A swinging blade on a press brake punch needs a fixed stop that brings its working edge in line with the die each time it is pushed shut. The stop mounts on the ground rear face of a 70 mm wide upright, at two M6 threads 40 mm apart and 12 mm above the upright's foot; the blade's rear face must finish level with that face, and it is flat only from 10 to 33 mm below the foot. A hard push on the handle reaches the stop as about 245 N, in a dusty shop, and 100 stops are wanted each year.

Since blade and upright must finish level, one flat face can serve both. The plate is milled from C45 flat, 70 x 45 x 8 mm, and that single face is ground; no step or shim is needed.

It reaches 21 mm below the foot. The first 10 mm pass the part of the blade that is not flat, and about 10.5 mm remain as the stop after the edge chamfer. Above the foot it extends 24 mm, which puts the screws midway.

A push at the lower edge pries the plate about its top edge: 245 × 44/11.5 is roughly 940 N, or 470 N on each M6 screw, which is light. The screw heads are countersunk, so nothing stands out at the back.

The part in FreeCAD (millimetres):

```python
"""Stop plate. Lies on its stop face; y = 0 is level with the upright's foot."""

import FreeCAD as App
import Part
from FreeCAD import Vector

WIDTH = 70  # upright and stop plate
EDGE = 0.5
CLEARANCE = {6: 6.6, 10: 11, 12: 13}  # clearance holes
PLATE_T, PLATE_TOP = 8, 24
PLATE_H = 45
SCREW_D = 6
SCREW_HEAD = 13.44
SCREW_Z = 12
SCREW_SPACING = 40

plate = Part.makeBox(WIDTH, PLATE_H, PLATE_T, Vector(-WIDTH / 2, PLATE_TOP - PLATE_H, 0))
plate = plate.makeChamfer(EDGE, [e for e in plate.Edges if e.BoundBox.ZLength < 0.01])

down = Vector(0, 0, -1)
for x in (-SCREW_SPACING / 2, SCREW_SPACING / 2):
    top = Vector(x, SCREW_Z, PLATE_T)
    plate = plate.cut(Part.makeCylinder(CLEARANCE[SCREW_D] / 2, PLATE_T, top, down))
    # 90 degree countersink: as deep as its radius
    plate = plate.cut(Part.makeCone(SCREW_HEAD / 2, 0, SCREW_HEAD / 2, top, down))

result = plate
Part.show(result)
```
